A spraying drone stands on two landing loops, bolted from below to two hollow rails. This part sits inside the rail and takes the bolts, because the rail's wall is too thin for threads.

- The rail's lower cell is 16.4 mm wide and 13.3 high inside, with 0.5 mm corner radii and a 1.8 mm floor. It is open at the rail's end. Once the strip is in, an M6 bolt is put across the cell, 7.2 mm above its floor and 38 mm from the joint's middle, toward the rail's end.
- Measured from the middle of the joint, two M6 bolts come up 12 mm to either side along the rail. They stand 3 mm off the cell's centreline, toward the aircraft's middle.
- Their tips end 11.6 mm above the cell's floor.
- The floor also has a 4.5 mm hole on the centreline, 26 mm from the joint's middle, toward the middle of the rail.
- One part must serve both ends of both rails.
- The bolts are tightened fully.
- It meets damp and spray.
- 1,600 a year.

Flat bar of 6061-T6, 16 x 12 mm, slides into the cell with 0.4 mm of play across and 1.3 in height. It only needs sawing to 64 mm, drilling and tapping.

The 12 mm height gives the M6 bolts 11.6 mm of thread, nearly twice their diameter, which aluminium needs to match a steel bolt. Tightening pulls the strip down on the cell's floor, and its length spreads the load over that 1.8 mm wall. At 64 mm it ends 3 mm short of the bolt that crosses the cell.

The two M6 threads stand 24 mm apart and 3 mm off centre, as the bolts do. An M4 thread 26 mm from the middle takes a small screw through the 4.5 mm hole, so the strip stays in place while the loop is off. There is a second M4 at the other end. Turned end over end, the strip still fits, so either end can go in first, and one part does for all four places.

CAD program (build123d, mm):

```python
"""Nut strip. Slides into the rail's lower cell, where one small screw keeps it, and takes the landing loop's bolts."""

from build123d import *

CUT = Mode.SUBTRACT
Z = Vector(0, 0, 1)
SIDES = (1, -1)
RAIL_X = 155
LEG_X = 152
SADDLE_PITCH = 24
STRIP_W, STRIP_H, STRIP_L, STRIP_R, STRIP_SCREW = 16, 12, 64, 0.5, 26


def outline(points, plane=Plane.XY):
    """A closed sketch through (u, v) corners; a third number rounds that corner."""
    if sum(a[0] * b[1] - a[1] * b[0] for a, b in zip(points, [*points[1:], points[0]])) < 0:
        points = points[::-1]
    face = Face(Wire.make_polygon([p[:2] for p in points]))
    for u, v, *radius in points:
        face = rounded(face, [(u, v)], radius[0]) if radius else face
    return plane * face


def rounded(face, corners, radius):
    for corner in corners:
        face = face.fillet_2d(radius, [face.vertices().sort_by_distance(corner)[0]])
    return face


def rectangle(u, v, radius=0, plane=Plane.XY):
    corners = [(u[0], v[0]), (u[1], v[0]), (u[1], v[1]), (u[0], v[1])]
    return outline([(*c, radius) if radius else c for c in corners], plane)


def across(size):
    return -size / 2, size / 2


def posts(points, along, d, length, mode=Mode.ADD):
    add([Solid.make_cylinder(d / 2, length, Plane(p, z_dir=along)) for p in points], mode=mode)


def holes(points, along, d, depth):
    posts(points, along, d, depth, CUT)


STRIP_THREADS = [*[((LEG_X - RAIL_X, v), 6) for v in across(SADDLE_PITCH)], *[((0, s * STRIP_SCREW), 4) for s in SIDES]]

with BuildPart() as bar:
    extrude(rectangle(across(STRIP_W), (0, STRIP_H), STRIP_R, Plane.XZ), STRIP_L / 2, both=True)
    for at, d in STRIP_THREADS:
        holes([(*at, 0)], Z, d, STRIP_H)

result = bar.part
```
